A rubber track on a 2.7 t robot is driven by one toothed wheel a side, in grit and water.
- Belt: pitch 52.5 mm, with its cords 14 mm above the inner face. Each pocket is 24 mm wide across the belt and 20 mm deep; along the belt it measures 25 mm at the mouth and 16 mm at the floor.
- Guide lugs stand on both sides of the pockets, 28 mm apart.
- Travel drive: 160 mm pilot, eight M12 threads on a 186 mm circle, flange 208 mm across.
- Peak torque 2,300 N m; 103 rpm must give at least 1.5 m/s.
- 80 wheels a year.

Speed fixes the tooth count: 17 × 52.5 mm × 103 / 60 = 1.53 m/s, while 16 teeth would give 1.44. Seventeen pitches put the cords at a radius of 142 mm, so the rim under the belt is 128 mm in radius.

Grit wears teeth, so I cut the wheel from 450 HB plate, which is hard as sold and needs no heat treatment. It is a flat ring, and the laser makes teeth, bore and holes in one go.

At 20 mm thick it runs in the 24 mm pockets with 2 mm each side. The teeth are 18 mm high, which leaves 2 mm at the pocket's floor, and taper to 8 mm so that they enter and leave freely. If one tooth takes the whole peak, 2,300 / 0.142 = 16.2 kN acts 14 mm above the rim, and the root sees about 160 MPa. The bore is 160.8 mm, to slip over the pilot, and the eight holes are 13.5 mm.

The part in CadQuery (millimetres):

```python
"""Sprocket."""

import cadquery as cq

CLEAR = {3: 3.4, 4: 4.5, 5: 5.5, 6: 6.6, 8: 9, 10: 11, 12: 13.5, 16: 17.5}  # clearance holes by thread
SPROCKET_R = 128
TEETH, TOOTH_H, TOOTH_ROOT, TOOTH_TIP, SPROCKET_T = 17, 18, 22, 8, 20
HUB_D = 160
HUB_PCD = 186
DRIVE_BOLTS = 8


tooth = (
    cq.Workplane("XY")
    .polyline([
        (SPROCKET_R - 2, -TOOTH_ROOT / 2), (SPROCKET_R + TOOTH_H, -TOOTH_TIP / 2),
        (SPROCKET_R + TOOTH_H, TOOTH_TIP / 2), (SPROCKET_R - 2, TOOTH_ROOT / 2),
    ])
    .close()
    .extrude(SPROCKET_T / 2, both=True)
)

sprocket = cq.Workplane("XY").circle(SPROCKET_R).extrude(SPROCKET_T / 2, both=True)
for n in range(TEETH):
    sprocket = sprocket.union(tooth.rotate((0, 0, 0), (0, 0, 1), 90 + 360 * n / TEETH))

sprocket = (
    sprocket.faces(">Z").workplane(origin=(0, 0, 0))
    .hole(HUB_D + 0.8)
    .polarArray(HUB_PCD / 2, 180 / DRIVE_BOLTS, 360, DRIVE_BOLTS)
    .hole(CLEAR[12])
)

result = sprocket
```
